Between a transformer coil's aluminium lead bar and the flexible copper connector of its bushing, 167.5 mm further along, runs a rigid conductor under oil. Both partners are 70 mm wide and upright, and each is bolted flat to it by two M12 in a horizontal row, 36 mm apart about the partner's centre. It carries 1443 A all the time and 24 kA for 2 s in a fault, when the neighbouring conductors push and pull at it. A wooden brace, cut to suit, is threaded over it 110 mm from the lead bar's centre and must not be damaged by its edges. 500 a year.

A straight flat bar does the whole job. Copper of 60 x 10 mm with round edges has 578 mm², so it runs at 1443 / 578 = 2.5 A/mm². In a 24 kA fault it warms by about 21 K in 2 s.

It is 237.5 mm long: the 167.5 mm between the joints plus 35 mm at each end, so that it covers the full 70 mm of both partners. Four 13.5 mm holes take the M12 bolts, in two pairs 36 mm apart.

The long edges are full rounds. The brace can slide over them without being cut, and the fault's push spreads over wood instead of a sharp corner. Drawn bar comes with this edge, so only sawing, drilling and deburring remain before tinning. The sawn ends are drawn sharp: their edges must be broken by about 0.5 mm, because the brace is threaded on over one of them. The copper is tinned because one end lies on aluminium.

The part in FreeCAD (millimetres):

```python
"""Link a, lying flat: X runs along it from midway between its joints, and Y points up once it is fitted.

The lead bar's centre is at x = -83.75.
"""

import FreeCAD as App
import Part
from FreeCAD import Vector

CLEAR = {4: 4.5, 5: 5.5, 8: 9, 10: 11, 12: 13.5, 16: 17.5}
LV_PITCH = 195
LIMB_PITCH = 460
BAR_T = 10
LEAD_W = 70
LINK_W = 60
LAP_PITCH = 36
PHASE_YS = (-LIMB_PITCH, 0, LIMB_PITCH)
LV_YS = [(k - 1.5) * LV_PITCH for k in range(4)]  # a, b, c, neutral
LINK_REACHES = [abs(stem - coil) for coil, stem in zip(PHASE_YS, LV_YS)]
phase = 0

length = LINK_REACHES[phase] + LEAD_W
x = -length / 2
y = (LINK_W - BAR_T) / 2  # centres of the rounded edges

profile = Part.Wire([
    Part.LineSegment(Vector(x, -y, 0), Vector(x, y, 0)).toShape(),
    Part.Arc(Vector(x, y, 0), Vector(x, LINK_W / 2, BAR_T / 2), Vector(x, y, BAR_T)).toShape(),
    Part.LineSegment(Vector(x, y, BAR_T), Vector(x, -y, BAR_T)).toShape(),
    Part.Arc(Vector(x, -y, BAR_T), Vector(x, -LINK_W / 2, BAR_T / 2), Vector(x, -y, 0)).toShape(),
])
link = Part.Face(profile).extrude(Vector(length, 0, 0))

holes = [
    Part.makeCylinder(CLEAR[12] / 2, BAR_T + 2, Vector(end + lap, 0, -1))
    for end in (-LINK_REACHES[phase] / 2, LINK_REACHES[phase] / 2)
    for lap in (-LAP_PITCH / 2, LAP_PITCH / 2)
]
link = link.cut(holes)

result = link
Part.show(result)
```
